Design the piece that connects a push-in elbow for 12 mm tube to the KF25 backing port of a turbomolecular pump, 1,000 a year, one per pump. Measured outward from its sealing face, on one axis, it meets a centring ring whose 26.0 mm lip enters 2 mm and whose 3.9 mm web, out to 28 mm diameter, stops the face and carries a 28 x 5 mm O-ring; a clamping yoke bears on its back with a 15° cone that starts 3 mm out at 40 mm diameter and rises inward to 32 mm, has a 29 mm slot and ends 6.1 mm out; and the elbow has a G1/4 thread 6.5 mm long under a 17 mm hexagon, which needs a flat seat clear of the yoke. Inside is clean, non-corrosive gas at up to about 8 mbar once pumped down, outside is room air at 10 to 45 °C, the joint is reopened to change the ring, and no zinc, brass or paint may face the vacuum.

Every interface lies on one axis, so the adapter is a plain turned part. 304 stainless needs no coating in vacuum, and its sealing face resists scratches better than aluminium when the ring is changed.

The flange is 40 mm across with a 3 mm rim, and its back slopes at 15° to match the yoke. A recess of 26.2 x 2.5 mm takes the ring's lip with 0.1 mm to spare all round and 0.5 mm in depth. The flat face can therefore close onto the web, which sets the O-ring's squeeze at (5 − 3.9)/5 = 22%.

Behind the flange a 24 mm neck passes the 29 mm slot with 2.5 mm on each side. Its end face is wider than the hexagon's 19.6 mm corners, so the elbow seats fully. At 9 mm overall, that face stands 2.9 mm proud of the yoke. It also leaves 9 − 2.5 = 6.5 mm for the G1/4 thread, so the stud ends level with the recess floor and stays clear of the ring.

The model, in FreeCAD:

```python
"""Backing adapter."""

import FreeCAD as App
import Part
from FreeCAD import Vector
from math import radians, tan

BACKING_FLANGE = 40
BACKING_RECESS = 26.2
BACKING_NECK = 24
KF_RIM = 3
KF_TAPER = 15
KF_RECESS = 2.5
G4 = 13.16
ADAPTER_H = 9


def section(outside, inside):
    """Half section of a turned piece, between two contours that both rise."""
    points = [Vector(r, 0, z) for r, z in outside + inside[::-1]]
    return Part.Face(Part.makePolygon(points + points[:1]))


def kf_back(flange, r):
    """Thickness of a KF flange at the radius r."""
    return KF_RIM + (flange / 2 - r) * tan(radians(KF_TAPER))


def kf_contour(flange, neck, length):
    return [(flange / 2, 0), (flange / 2, KF_RIM), (neck / 2, kf_back(flange, neck / 2)), (neck / 2, length)]


def kf_bore(recess, bore, length):
    return [(recess / 2, 0), (recess / 2, KF_RECESS), (bore / 2, KF_RECESS), (bore / 2, length)]


profile = section(kf_contour(BACKING_FLANGE, BACKING_NECK, ADAPTER_H), kf_bore(BACKING_RECESS, G4, ADAPTER_H))
adapter = profile.revolve(Vector(0, 0, 0), Vector(0, 0, 1), 360)

result = adapter
Part.show(result)
```
